The 400 V terminals on top of an alternator are enclosed in a box. This part is the wall at its service end. Heights are in mm above the shaft's axis, sideways positions from the middle.

- The wall stands against an upright plate whose top is at 445, with M12 threads at height 422, at -305, 0 and 305. The alternator's barrel reaches height 390.
- The box's steel side walls have their inner faces at -372 and 372.
- A flat lid lies at height 717. Its three M6 screws on this edge are at -330, 0 and 330, 13 behind the upright plate's face.
- A regulator board, 150 x 110, is centred at 197, height 595, about 50 behind that face. It must come out through this wall. Its cover is 245 x 220, with M6 screws at 221 x 196.
- A spare cable entry, 98 clear, is centred at -296, height 580. Its cover has two M6 threads, 57 to each side, screwed from inside.
- The alternator vibrates on rubber mounts.
- Build rate: 60 a year.

This wall closes the box, gives access to two things and carries nothing heavier than covers. Steel sheet 3 thick is enough, cut by laser and folded once, with no tool of its own to pay for at 60 a year.

The panel is 744 wide, so it fits between the side walls and can be welded to them. It starts at height 400, which leaves 10 over the barrel and laps the upright plate by 45. Three holes of 13.5 there take the M12 bolts.

The top edge is folded inward by 28. This flange carries the lid, has its three M6 threads, and stiffens the long edge against vibration.

The regulator's window is 199 x 174. That leaves at least 24 round the board for fingers and a screwdriver, and the cover still laps the edge by 23 all round. Its four M6 holes are tapped in the sheet.

The cable entry is a plain hole of 98. The holes of 6.6 beside it let its cover be screwed on from inside, so it cannot be unscrewed from outside.

The part in FreeCAD (millimetres):

```python
"""Box front. x = 0 is its outer face, 3 in front of the upright plate's face, and +x points out of the box."""

import math
import FreeCAD as App
import Part
from FreeCAD import Vector

BOX_X0, BOX_X1, BOX_HALF_W, BOX_Z0, BOX_Z1, BOX_T = -1150, -670, 375, 400, 717, 3
BOX_BOLTS = [(y, 422) for y in (-305, 0, 305)]
BOX_PORT = (-296, 580)
BOX_PORT_D = 98
PORT_COVER_D = 130
PORT_COVER_SCREWS = [(s * (BOX_PORT_D + PORT_COVER_D) / 4, 0) for s in (-1, 1)]
REGULATOR_COVER, REGULATOR_COVER_SIZE = (197, 595), (245, 220)
X, Y, Z = Vector(1, 0, 0), Vector(0, 1, 0), Vector(0, 0, 1)
SIDES = (-1, 1)


def corners_of(w, h, at=(0, 0)):
    return [(at[0] + i * w / 2, at[1] + k * h / 2) for i in SIDES for k in SIDES]


def drill(shape, axis, a, b, d, centres):
    if axis == "X":
        holes = [Part.makeCylinder(d / 2, b - a, Vector(a, u, v), X) for u, v in centres]
    else:
        holes = [Part.makeCylinder(d / 2, b - a, Vector(u, v, a), Z) for u, v in centres]
    return shape.cut(holes)


def windows(shape, a, b, w, h, centres, r):
    for y, z in centres:
        window = Part.makeBox(b - a, w, h, Vector(a, y - w / 2, z - h / 2))
        along_x = [e for e in window.Edges if e.BoundBox.XLength > (b - a) / 2]
        shape = shape.cut(window.makeFillet(r, along_x))
    return shape


def folded(a, b, depth, t):
    """Sheet of thickness t, bent to an inner radius t at the top."""
    cx, cz = -2 * t, BOX_Z1 - 2 * t
    k = math.sqrt(0.5)

    def at(x, z):
        return Vector(x, a, z)

    def bend(r):
        return Part.Arc(at(cx + r, cz), at(cx + r * k, cz + r * k), at(cx, cz + r)).toShape()

    def line(p, q):
        return Part.LineSegment(at(*p), at(*q)).toShape()

    section = Part.Wire([
        line((0, BOX_Z0), (0, cz)),
        bend(2 * t),
        line((cx, BOX_Z1), (-depth, BOX_Z1)),
        line((-depth, BOX_Z1), (-depth, BOX_Z1 - t)),
        line((-depth, BOX_Z1 - t), (cx, BOX_Z1 - t)),
        bend(t),
        line((-t, cz), (-t, BOX_Z0)),
        line((-t, BOX_Z0), (0, BOX_Z0)),
    ])
    return Part.Face(section).extrude(Y * (b - a))


LID_SCREWS = [(x, y) for x in (BOX_X0 + 16, BOX_X1 - 16) for y in (-330, 0, 330)]


def make_box_back():
    part = folded(BOX_T - BOX_HALF_W, BOX_HALF_W - BOX_T, 28, BOX_T)
    part = drill(part, "X", -BOX_T, 0, 13.5, BOX_BOLTS)
    return drill(part, "Z", BOX_Z1 - BOX_T, BOX_Z1, 6, [(x - BOX_X1, y) for x, y in LID_SCREWS[3:]])


def regulator_cover_screws():
    return corners_of(REGULATOR_COVER_SIZE[0] - 24, REGULATOR_COVER_SIZE[1] - 24, REGULATOR_COVER)


part = make_box_back()
part = drill(part, "X", -BOX_T, 0, BOX_PORT_D, [BOX_PORT])
part = drill(part, "X", -BOX_T, 0, 6.6, [(BOX_PORT[0] + y, BOX_PORT[1] + z) for y, z in PORT_COVER_SCREWS])
part = windows(part, -BOX_T, 0, REGULATOR_COVER_SIZE[0] - 46, REGULATOR_COVER_SIZE[1] - 46, [REGULATOR_COVER], 8)
part = drill(part, "X", -BOX_T, 0, 6, regulator_cover_screws())

result = part
Part.show(result)
```
